This cover closes the upper half of a tilt drive and carries a protruding cap. X is up and Y rearward, both from the pivot.

It lies in a recess 4 mm deep with these corners: (−119.5, −156.3); (−61.3, −156.3) R14.3; (58.9, 32.3) R32.3; (−25.4, 32.3) R6.3; (−105.5, −19.7), inward, R13.7; (−119.5, −19.7). A second cover adjoins at X −119.5. The recess floor has M2.5 threads at (−108.5, −153), (−108.5, −23), (−34.4, −107.9), (10.2, −37.9) and (−33.2, 23.3).

A flag and two switches stand through it. They fill an egg: radius 22 about the pivot and 21.5 about a point 17.5 away at 221°. The cap's foot is a similar egg of 31.5 and 26. Its M3 threads open toward the cover at R27.3, on 311°, 41° and 131°.

Hands touch the front, so nothing should stand proud. Cleanroom; 120 a year.

The cover has to finish flush and also hold the cap from behind, so it needs enough depth for two kinds of screw head. I mill it from 6061-T6 at the recess's full 4 mm.

Its outline follows the recess with a gap of 0.15 mm all round. That gap lets it drop in after anodising and still looks closed.

The opening is an egg of 23 and 22.5 mm radius, 1 mm larger than the flag and switches need. The cap's foot covers it all round.

Five M2.5 screws sit in counterbores 5 mm across and 2.6 deep, which hide their heads and leave 1.4 mm of metal under them. The cap's three M3 screws are countersunk from the underside, where nobody can see or loosen them. Cover and cap therefore come off as one piece for service.

The model, in CadQuery:

```python
"""Upper cover."""

import math
import cadquery as cq

CLEAR = {2: 2.4, 2.5: 2.9, 3: 3.4, 4: 4.5, 5: 5.5}
SUNK_HEAD = 2.24  # ISO 10642: the head is this many diameters across
FOOT, CASING_W, CASING_MID = -284, 140, -88
CASING_FRONT, CASING_REAR = CASING_MID - CASING_W / 2, CASING_MID + CASING_W / 2
KNEE, KNEE_ANGLE, SHIN_ANGLE, TIP_R = -106, 33, 57.5, 34
KNEE_R, SHIN_R, CROWN_R = 12, 16, 8
RIM = 1.7
COVER_T = 4
COVER_GAP = 0.15
UPPER_SEAM = -119.5
SCREW_INSET, COVER_SINK, COVER_SINK_D = 5, 2.6, 5
LEG_ANGLE = 221  # from the pivot down the dog-leg: the line of the cap and of the belt
CAP_TAIL = 17.5
CAP_ROOM = (23, 22.5)
CAP_SCREW_R = 27.3


def polar(r, angle, about=(0, 0)):
    return about[0] + r * math.cos(math.radians(angle)), about[1] + r * math.sin(math.radians(angle))


def casing_edge(inset=0, start=FOOT, least=1):
    """The dog-leg's corners, `inset` inside its outline; it starts at X = start, and no outer corner is tighter than `least`."""
    front, rear, top = CASING_FRONT + inset, CASING_REAR - inset, TIP_R - inset
    shin, knee = math.radians(SHIN_ANGLE), math.radians(KNEE_ANGLE)
    on_shin = lambda y: (top + y * math.cos(shin)) / math.sin(shin)
    knee_x = KNEE + inset * math.tan(knee / 2)
    return [(start, front, least), (on_shin(front), front, max(SHIN_R - inset, least)), (on_shin(top), top, top),
            (knee_x + (top - rear) / math.tan(knee), top, max(CROWN_R - inset, least)), (knee_x, rear, KNEE_R + inset), (start, rear, least)]


def egg(plate, r, tail_r):
    """The cap's plan: a circle about the pivot, wrapped with a smaller one down the dog-leg."""
    tail = polar(CAP_TAIL, LEG_ANGLE)
    turn = math.degrees(math.acos((r - tail_r) / CAP_TAIL))
    return (
        plate.moveTo(*polar(r, LEG_ANGLE + turn))
        .threePointArc(polar(r, LEG_ANGLE + 180), polar(r, LEG_ANGLE - turn))
        .lineTo(*polar(tail_r, LEG_ANGLE - turn, tail))
        .threePointArc(polar(tail_r, LEG_ANGLE, tail), polar(tail_r, LEG_ANGLE + turn, tail))
        .close()
    )


SHIN_FOOT = polar(TIP_R - SCREW_INSET, SHIN_ANGLE - 90)
COVER_ROWS = (CASING_FRONT + SCREW_INSET, CASING_REAR - SCREW_INSET)
UPPER_SCREWS = [*[(-108.5, y) for y in COVER_ROWS], *[polar(-run, SHIN_ANGLE, SHIN_FOOT) for run in (109.5, 26.5)],
                polar(83.5, KNEE_ANGLE, polar(SCREW_INSET, KNEE_ANGLE - 90, (KNEE, CASING_REAR)))]
CAP_SCREWS = [polar(CAP_SCREW_R, LEG_ANGLE + turn) for turn in (90, 180, 270)]

corners = casing_edge(RIM + COVER_GAP, UPPER_SEAM + COVER_GAP)
cover = cq.Workplane("XY").polyline([(x, y) for x, y, _ in corners]).close().extrude(-COVER_T)
for x, y, r in corners:
    cover = cover.edges("|Z").edges(cq.selectors.NearestToPointSelector((x, y, -COVER_T / 2))).fillet(r)

cover = egg(cover, *CAP_ROOM).cutBlind(-COVER_T)

result = (
    cq.Workplane("XY")
    .newObject([cover.val()])
    .pushPoints(UPPER_SCREWS)
    .cboreHole(CLEAR[2.5], COVER_SINK_D, COVER_SINK)
    # the cap's screws are sunk from below
    .copyWorkplane(cq.Workplane("YX", origin=(0, 0, -COVER_T)))
    .pushPoints([(y, x) for x, y in CAP_SCREWS])
    .cskHole(CLEAR[3], SUNK_HEAD * 3, 90)
)
```
